- Job: a standing tube up the middle of a robot's turning waist. It keeps nine cables and hoses away from gears and grease.
- Datum: the underside of the fixed base's deck, height up from there. The deck has a Ø65 hole 26 deep and four M4 threads on Ø76, at 45° to the axes.
- From 81 to 152 a gear sleeve with a Ø68 bore spins round the tube at 1,100 rpm.
- From 153 to 161 a lip seal for a Ø65 shaft runs on it at 30 rpm.
- Inside goes a plastic liner of Ø57.7, put in from below and held by two M4 screws on Ø76, opposite each other and each midway between two of the deck's threads.
- Grease outside, moving cables inside; 300 a year.

Outside diameter is set by the seal and the gear sleeve, inside by the liner, so only a thin wall is left: Ø64.94 outside and Ø58 inside, 3.5 mm. The tube leaves 1.5 mm to the spinning sleeve. A seal lip carrying dust would groove aluminium, so I take C45 and turn it from hollow bar, which saves drilling out the core.

It stands 165 mm above the deck's underside, 4 past the seal. A Ø86 × 4 flange at the bottom bears on the deck from below, so the tube can be pushed in after the waist is assembled. Grease can creep down the 0.03 mm gap in the deck's hole, so the flange is set in sealant. The flange has four Ø4.8 holes for the deck's M4 threads and two tapped M4 holes for the liner; 4 mm gives nearly six turns of thread, enough for a part that only guides cables. Both mouths of the bore have 1.5 mm chamfers.

CAD program (OpenSCAD, mm):

```openscad
// Waist tube. z = 0 is the underside of its flange, 4 mm below the deck's underside.
//
// DECK_BOSS (the deck's underside) and TUBE_TOP are heights above the floor that the robot stands on.

$fn = 192;

RUN = 0.06;  // play of a running part
LEAD = 0.5;  // lead-in chamfer

SEAL_1 = [65, 80, 8];
DECK_BOSS = 66;
TUBE_BORE = 58;
TUBE_FLANGE = [86, 4];  // diameter, thickness
TUBE_TOP = 231;
SCREW_PCD = 76;
GUIDE_SCREW = 4;  // M4
TUBE_SCREW_HOLE = 4.8;  // ISO 273 coarse

BORE_CHAMFER = 1.5;
TOP_CHAMFER = 1;
eps = 0.2;

module half_section() {
    bore = TUBE_BORE / 2;
    rim = TUBE_FLANGE[0] / 2;
    outside = (SEAL_1[0] - RUN) / 2;
    flange = TUBE_FLANGE[1];
    top = TUBE_TOP - DECK_BOSS + flange;

    polygon([
        [bore, BORE_CHAMFER],
        [bore + BORE_CHAMFER, 0],
        [rim - LEAD, 0],
        [rim, LEAD],
        [rim, flange - LEAD],
        [rim - LEAD, flange],
        [outside, flange],
        [outside, top - TOP_CHAMFER],
        [outside - TOP_CHAMFER, top],
        [bore + BORE_CHAMFER, top],
        [bore, top - BORE_CHAMFER]
    ]);
}

// Holes through the flange, evenly spaced on a pitch circle.
module flange_holes(d, pcd, count, start = 0) {
    for (k = [0 : count - 1])
        rotate([0, 0, start + k * 360 / count])
            translate([pcd / 2, 0, -eps])
                cylinder(d = d, h = TUBE_FLANGE[1] + 2 * eps);
}

difference() {
    rotate_extrude() half_section();

    // screw holes
    flange_holes(TUBE_SCREW_HOLE, SCREW_PCD, 4, 45);

    // guide screws
    flange_holes(GUIDE_SCREW, SCREW_PCD, 2, 90);
}
```
